- Job: turn inside a terminal and lift a steel clamp that grips a wire. The screw itself stays at one height, its tip on a brass bar. Datum: the tip, upward, in mm.
- Clamp: M3 x 0.5 thread through a 2 mm roof, which lies from 0.9 to 2.9 when open and rises by 3 when shut.
- Above: a plastic shoulder at 9.9 with a hole of 3.7 diameter, through which the screwdriver comes. The screw must never pass it.
- Round it: a pocket at least 4.2 wide.
- Undone too far, it must run free before it pushes on the shoulder, stay in line, and catch its thread again when turned back.
- Driver: flat blade, 0.5 x 3. Torque 0.5 N·m, which puts up to 1,400 N on the tip.
- Quantity: 1.2 million a year.

At 1.2 million a year the screw is cold headed and thread rolled from 23MnB4, then hardened to 30 HRC and zinc plated.

The tip is a plain point, 2.3 mm across and 1.4 mm long, and full thread starts at 1.6 mm. Undone past open, the thread leaves the 2.9 mm level of the roof after rising 1.3 mm. The head, whose top is at 8.5 mm, would reach the shoulder only after 1.4 mm. So it spins free first, by a thin 0.1 mm, with the point still in the hole to guide it back.

The shank is 6.7 mm long. Allowing 0.75 mm for thread run-out, usable thread ends at 5.95 mm, just above the roof's highest position of 5.9 mm.

The head is 4.1 mm across, which fits the pocket but not the 3.7 mm hole. Its slot is 0.7 mm wide and 0.9 mm deep for the 0.5 mm blade. Full thrust puts about 335 MPa on the point.

The part in build123d (millimetres):

```python
"""Clamp screw."""

from build123d import *

THREAD = 3
SHANK_L = 6.7
DOG_D = 2.3
DOG_L = 1.4
THREAD_START = 1.6
HEAD_D, HEAD_H, HEAD_EDGE, SLOT_W, SLOT_DEEP = 4.1, 1.8, 0.2, 0.7, 0.9
ON_FLOOR = (Align.CENTER, Align.CENTER, Align.MIN)

with BuildPart() as screw:
    with BuildSketch(Plane.XZ):  # the dog point stays in the cage and finds the thread again
        Polygon((0, 0), (DOG_D / 2, 0), (DOG_D / 2, DOG_L), (THREAD / 2, THREAD_START), (THREAD / 2, SHANK_L), (0, SHANK_L), align=None)
    revolve()
    with Locations((0, 0, SHANK_L)):
        Cylinder(HEAD_D / 2, HEAD_H, align=ON_FLOOR)
    chamfer(screw.edges().group_by(Axis.Z)[-1], HEAD_EDGE)
    with Locations((0, 0, SHANK_L + HEAD_H)):
        Box(HEAD_D, SLOT_W, 2 * SLOT_DEEP, mode=Mode.SUBTRACT)

result = screw.part
```
